This is the lid of a small camera drone, the face the buyer sees, in the brand's colour. Dimensions in mm: x from the centreline, y toward the tail, z from the ground.

Requirements:
- Continue the side walls of the frame below, which lean in 1.5° and are about 59 apart amidships at the joint, 57.2 inside. The joint runs at z 40.3 at nose and tail and steps up to 50.4 between.
- Fasten from below by four 1.7 screws at (±23.8, -66) and (±26.6, 59), through a deck whose top is at z 38.9.
- Clear wires up to z 53.5 at x ±20, between y -29 and 6. Folded rotor blades lie over its edges from z 61 up.
- Let satellite signals through to an aerial at y 49.
- Let a power button through an opening from y -39.5 to -22.8 and up to 16.4 wide; the button is at least 0.25 smaller all round. Its flange's top rests at z 52.3 and needs 0.4 of free play above. Its tail is held by a 1.4 screw at (0, -10), seat at z 52.3.
- Weigh little: the craft must stay under 250 g. 30,000 a year.

The satellite aerial rules out metal, and a painted face wants a plastic that takes paint, so I mould it in ABS with 1 mm walls. The roof reaches about z 57.5 and stays below the folded blades. It falls toward the sides: over the foremost wires its underside is at about z 53.7, which clears them by 0.2. The roof is crowned from side to side, and a 17.2 mm wide panel is sunk 0.7 mm into it.

The side walls' 1.5° lean serves as draft. The lower edge follows the stepped joint, 0.2 above the frame's edge, and three small tabs on each side line the shell up inside the frame, with 0.3 of play. Above the joint the tabs run solid into the side wall: standing free, each would leave a slit about 0.2 wide and up to 2 deep, too thin for the mould's steel. Four bosses reach down to z 38.9, so the screws pull them onto the deck. The 0.2 gap keeps the thin edge off the frame; with none, a boss moulded short would let the screws load it. The bosses' holes go on to about 1 below the face, 7.5 deep at the front and 12.3 at the rear. Holes only 6 deep would leave the bosses solid above them, at the rear for about 6.4 and nearly 4 thick, and sink the painted face. The rear holes' core pins, 1.4 thick tapering to 1.2, are slender and may bend as the mould fills, so they are made exchangeable. Any sink that remains, there or over the tabs, must be judged on the first mouldings.

Round the button's opening a collar goes down to z 52.7, 0.4 mm above the resting flange, so ordinary tolerances cannot hold the button down. A fifth boss takes the tail's screw. Inside corners are rounded where walls and bosses meet.

CAD program (FreeCAD, mm):

```python
"""Top shell."""

import math

import FreeCAD as App
import Part
from FreeCAD import Vector

WALL = 0.9  # of the frame below; this shell's own is TOP_WALL
TOP_WALL = 1
DRAFT, RIB_DRAFT = 1.0, 0.6
COVE = WALL / 2
ROOT_COVE = 0.3
BLUNT = 25  # faces that turn by less need no radius
SMALL, SCREW, LARGE = 1.4, 1.7, 2.0  # thread-forming screws
PILOT = {SMALL: 1.1, SCREW: 1.35, LARGE: 1.6}
BOSS = {SMALL: 3, SCREW: 3.5, LARGE: 4}
ARM_Z = {"front": 31.6, "rear": 13.9}
ARM_TOP = 5.8
SHIM = 0.3
HINGE_FLOAT = 0.25
DECK = 38
HULL_PLAN = [(0, -92.8, 4), (28.7, -82, 3), (33.1, -41, 0), (33.1, -21, 0), (30.3, -18, 0), (30.3, 52, 0), (31.8, 57, 0), (31.8, 73, 6), (0, 74.5, 60)]
HULL_LEAN = 1.5
LUG_GAP = SHIM + HINGE_FLOAT
REAR_SEAM = ARM_Z["rear"] + ARM_TOP + LUG_GAP
UPPER_SEAM = [(-110, 40.3), (-80, 40.3), (-60, 43.4), (-41, 44.2), (-22, 47.4), (-17, 50.4), (55, 49.6), (62, 40.3), (90, 40.3)]
EDGE_GAP = 0.2  # between the frame's edge and this shell's, so that the bosses alone take the screws' pull
ROOF_ROWS = [(-96, 41, 24.5, 35.8, 0.2), (-80, 48, 25, 43, 0.25), (-64, 53.2, 25.5, 47.8, 0.5), (-48, 56.1, 26.2, 50.7, 1.05), (-32, 57.3, 27.2, 52.5, 1.15), (-16, 57.6, 28, 53.3, 1.05),
             (0, 57.7, 28.2, 53.5, 1.05), (16, 57.7, 28.2, 53.5, 1.05), (32, 57.4, 28.2, 53.4, 1), (48, 56.6, 28.2, 52.9, 0.9), (64, 55, 28.2, 51.7, 0.8), (80, 52.6, 28.2, 49.8, 0.7)]
FACET = 0.9  # slope outside the crease
TAIL_SLOPE, TAIL_ROUND = [(60, 57), (75.5, 42)], 4
PANEL_WIDTH, PANEL_FROM, PANEL_DEPTH = 17.2, -21.5, 0.7
PANEL_TAPER = 0.25  # slope of its steps inside the shell
CHIN_Y = -81
SHELL_SCREWS = [(23.8, -66), (26.6, 59)]
SHELL_HOLES = (7.5, 12.3)  # depths, to about 1 below the face: cored against sinks
BUTTON_PLAN = [(3.2, -39.5, 2), (7, -32, 8), (8.3, -22.8, 1)]
BUTTON_COLLAR = 52.7
BUTTON_FLOAT = 0.4  # under its collar, so that no tolerance holds the switch down
BUTTON_FLANGE = BUTTON_COLLAR - BUTTON_FLOAT
TETHER_SCREW = -10


def slope(degrees):
    return math.tan(math.radians(degrees))


def rect(x0, x1, y0, y1):
    """Corners (x, y, radius) of a rectangle."""
    return [(x0, y0, 0), (x1, y0, 0), (x1, y1, 0), (x0, y1, 0)]


def whole(half):
    """A plan from its left half."""
    return half + [(-x, y, r) for x, y, r in half[::-1] if x]


def twin(shape):
    """The mirror image on the other side."""
    return shape.mirror(Vector(0, 0, 0), Vector(1, 0, 0))


def both(*solids):
    """These and their twins on the right."""
    return [*solids, *(twin(s) for s in solids)]


def polygon(points):
    """The closed line through these points."""
    points = [Vector(*p) for p in points]
    return Part.Wire([Part.makeLine(a, b) for a, b in zip(points, points[1:] + points[:1])])


def outline(corners, z, inset=0.0):
    """The closed line at height z through rounded corners, anticlockwise, moved in by inset."""
    points = [Vector(x, y, z) for x, y, _ in corners]
    ways = [(b - a).normalize() for a, b in zip(points, points[1:] + points[:1])]
    bends, edges = [], []
    for k, (point, (_, _, r)) in enumerate(zip(points, corners)):
        a, b = ways[k - 1], ways[k]
        half = math.atan2(a.cross(b).z, a.dot(b)) / 2
        inward = Vector(-(a + b).y, (a + b).x, 0).normalize()
        corner = point + inward * (inset / math.cos(half))
        r = r and max(r - inset * math.copysign(1, half), 0.3)
        reach = r * math.tan(abs(half))
        bends.append((corner - a * reach, corner + inward * math.copysign(r / math.cos(half) - r, half), corner + b * reach))
    for bend, following in zip(bends, bends[1:] + bends[:1]):
        if (bend[0] - bend[2]).Length > 1e-6:
            edges.append(Part.Arc(*bend).toShape())
        if (bend[2] - following[0]).Length > 1e-6:
            edges.append(Part.makeLine(bend[2], following[0]))
    return Part.Wire(edges)


def skin(corners, profile):
    """A body on that plan with that profile (z, inset)."""
    return Part.makeLoft([outline(corners, z, inset) for z, inset in profile], True, True)


def rib(corners, tip, root, draft=RIB_DRAFT):
    """A rib or pocket with that plan at its tip, growing toward its root."""
    return skin(corners, [(tip, 0), (root, -abs(root - tip) * slope(draft))])


def post(x, y, tip, root, d, draft=RIB_DRAFT, flare=0.0):
    """A boss or cored hole, d across at its tip; flare widens the root."""
    way, grown = math.copysign(1, root - tip), d / 2 + abs(root - tip) * slope(draft)
    end = [(grown, root - way * flare), (grown + flare, root)] if flare else [(grown, root)]
    section = polygon([(x + r, y, z) for r, z in [(0, tip), (d / 2, tip), *end, (0, root)]])
    return Part.Face(section).revolve(Vector(x, y, 0), Vector(0, 0, 1), 360)


def pilot(x, y, mouth, bottom, screw):
    """The blind hole of a thread-forming screw, with its lead-in; a deep one is drafted."""
    depth = abs(mouth - bottom)
    draft = RIB_DRAFT if depth > 5 else 0
    return post(x, y, bottom, mouth, PILOT[screw] - 2 * (depth - 2 * screw) * slope(draft), draft, 0.2)


def across(points, x0=-70, x1=70):
    """A side view (y, z), drawn out from x0 to x1."""
    return Part.Face(polygon([(x0, y, z) for y, z in points])).extrude(Vector(x1 - x0, 0, 0))


def beside(seam, z):
    """All between a seam and the height z."""
    return across([*seam, (seam[-1][0], z), (seam[0][0], z)])


def halfway(edge):
    """The parameter at the middle of an edge."""
    return edge.getParameterByLength(edge.Length / 2)


def center(edge):
    return edge.valueAt(halfway(edge))


def normal(face, point):
    return face.normalAt(*face.Surface.parameter(point))


def sharp_edges(part):
    """The edges along which two faces of part meet in an inside corner."""
    sides = {}
    for face in part.Faces:
        for edge in face.Edges:
            sides.setdefault(edge.hashCode(), []).append((face, edge))
    found = []
    for pair in sides.values():
        if len(pair) != 2:
            continue
        (face, edge), (other, _) = pair
        point = center(edge)
        a, b = normal(face, point), normal(other, point)
        along = edge.tangentAt(halfway(edge))
        if edge.Orientation == "Reversed":
            along = along * -1
        if math.degrees(a.getAngle(b)) > BLUNT and a.cross(b).dot(along) < 0:
            found.append(edge)
    return found


def roof(drop=0.0):
    """All under the top shell's crowned roof, lowered by drop."""
    sections = []
    for y, ridge, x, crease, crown in ROOF_ROWS:
        ridge, x, crease = ridge - drop, x - 0.35 * drop, crease - drop
        skirt = [Vector(x, y, crease), Vector(36, y, crease - FACET * (36 - x)), Vector(36, y, 15)]
        skirt += [Vector(-p.x, p.y, p.z) for p in skirt[::-1]]
        arcs = [Part.Arc(Vector(0, y, ridge), Vector(s * x / 2, y, (ridge + crease) / 2 + crown), Vector(s * x, y, crease)).toShape() for s in (1, -1)]
        sections.append(Part.Wire([arcs[0], *(Part.makeLine(a, b) for a, b in zip(skirt, skirt[1:])), arcs[1]]))
    return Part.makeLoft(sections, True, False, False, 8)


def hull(top, wall=0.0):
    """The leaning side walls of frame and top shell, up to top."""
    return skin(whole(HULL_PLAN), [(z, wall + (z - REAR_SEAM) * slope(HULL_LEAN)) for z in (REAR_SEAM - 2, top)])


def kinks(sides):
    """The upright edges of the side walls at the plan's sharp corners."""
    places = [Part.Vertex(x, y, REAR_SEAM) for x, y, r in whole(HULL_PLAN) if not r]
    upright = [edge for edge in sides.Edges if edge.BoundBox.ZLength > 10]
    return [min(upright, key=lambda edge: edge.distToShape(place)[0]) for place in places]


def ahead_of_tail(wall=0.0):
    (y0, z0), (y1, z1) = [(y - 1.4 * wall, z) for y, z in TAIL_SLOPE]
    return across([(-110, 10), (y1 + (z1 - 10) * (y1 - y0) / (z0 - z1), 10), (y0 - 5 * (y1 - y0) / (z0 - z1), z0 + 5), (-110, z0 + 5)])


def panel_back(wall):
    """A keel under the sunk panel: where it leaves the roof, the wall's step tapers."""
    half, front = PANEL_WIDTH / 2 + wall, PANEL_FROM - wall
    edges = [(y, ridge - wall - PANEL_DEPTH - 0.6) for y, ridge, *_ in ROOF_ROWS[4:]]
    sections = [polygon([(x, y, z + (abs(x) - half) * PANEL_TAPER) for x in (0, 2 * half, -2 * half)]) for y, z in edges]
    keel = Part.makeLoft(sections, True, False, False, 8)
    return keel.common(across([(front - 9, edges[0][1] + 9 * PANEL_TAPER), (front + 40, edges[0][1] - 40 * PANEL_TAPER), (78, 40), (78, 61), (front - 9, 61)]))


def canopy(wall=0.0, coves=False):
    """The top shell's outer body with its sunk middle panel, or the room inside it."""
    half, sides = PANEL_WIDTH / 2 + wall, hull(62, wall)
    if coves:
        sides, panel = sides.makeFillet(wall, kinks(sides)), panel_back(wall)
    else:
        panel = across([(PANEL_FROM - wall, 45), (78, 45), (78, 61), (PANEL_FROM - wall, 61)], -half, half)
    panel = panel.cut(roof(wall + PANEL_DEPTH))
    body = sides.common(roof(wall)).common(ahead_of_tail(wall)).Solids[0]
    tail = max(body.Faces, key=lambda face: normal(face, face.CenterOfMass).dot(Vector(0, 1, 1)))
    top = sorted(tail.Edges, key=lambda edge: center(edge).z)[-4:]
    return body.makeFillet(TAIL_ROUND - wall, top).cut(panel).Solids[0]


def button_opening(inset, tip, root):
    return skin(whole(BUTTON_PLAN), [(tip, inset), (root, inset - abs(root - tip) * slope(RIB_DRAFT))])


def make_top_shell():
    shell = canopy()
    shell = shell.makeFillet(ROOT_COVE, sharp_edges(shell))
    shell = shell.cut(canopy(TOP_WALL, coves=True))
    shell = shell.cut(beside(UPPER_SEAM, 0))
    shell = shell.makeFillet(COVE, [edge for edge in sharp_edges(shell) if center(edge).y > CHIN_Y])
    shell = shell.makeFillet(ROOT_COVE, [edge for edge in sharp_edges(shell) if center(edge).y < CHIN_Y])
    joint = beside([(y, z + EDGE_GAP) for y, z in UPPER_SEAM], 0)
    steps = sorted((edge for edge in joint.Edges if edge.BoundBox.XLength > 100), key=lambda edge: edge.CenterOfMass.z)
    joint = joint.makeFillet(COVE, steps[-2:])  # where the edge steps down
    shell = shell.cut(joint)  # only now, for the coves need the wall's full height

    mid_wall = canopy(WALL / 2)
    bosses = [post(0, TETHER_SCREW, BUTTON_FLANGE, 60, BOSS[SMALL]), *both(*(post(x, y, DECK + WALL, 60, BOSS[SCREW], DRAFT) for x, y in SHELL_SCREWS))]
    shell = shell.fuse([b.common(mid_wall) for b in bosses])
    places = [(0, TETHER_SCREW), *SHELL_SCREWS, *((-x, y) for x, y in SHELL_SCREWS)]
    roots = [edge for edge in sharp_edges(shell) if any(math.hypot(center(edge).x - x, center(edge).y - y) < 2.5 for x, y in places)]
    shell = shell.makeFillet(ROOT_COVE, roots)

    shell = shell.fuse(button_opening(-TOP_WALL, BUTTON_COLLAR, 60).common(mid_wall))
    shell = shell.common(Part.makeBox(50, 200, 80, Vector(0, -100, 0)))
    shell = shell.makeFillet(ROOT_COVE, [edge for edge in sharp_edges(shell) if center(edge).x < PANEL_WIDTH])
    for y in (-10, 12, 34):  # tabs that line the shell up with the frame; above the joint they run into the side wall
        play = joint.cut(rib(rect(26, 28.3, y - 1, y + 1), 48, 60))
        tab = rib(rect(26.3, 30, y - TOP_WALL / 2, y + TOP_WALL / 2), 48.5, 60)
        shell = shell.fuse(tab.common(mid_wall).cut(play))
    shell = shell.fuse(twin(shell)).removeSplitter()

    shell = shell.cut(skin(whole(BUTTON_PLAN), [(BUTTON_FLANGE - 1, 0), (60, -0.08)]))
    shell = shell.cut([hole for (x, y), deep in zip(SHELL_SCREWS, SHELL_HOLES) for hole in both(pilot(x, y, DECK + WALL, DECK + WALL + deep, SCREW))])
    return shell.cut(pilot(0, TETHER_SCREW, BUTTON_FLANGE, BUTTON_FLANGE + 3.7, SMALL))


result = make_top_shell()
Part.show(result)
```
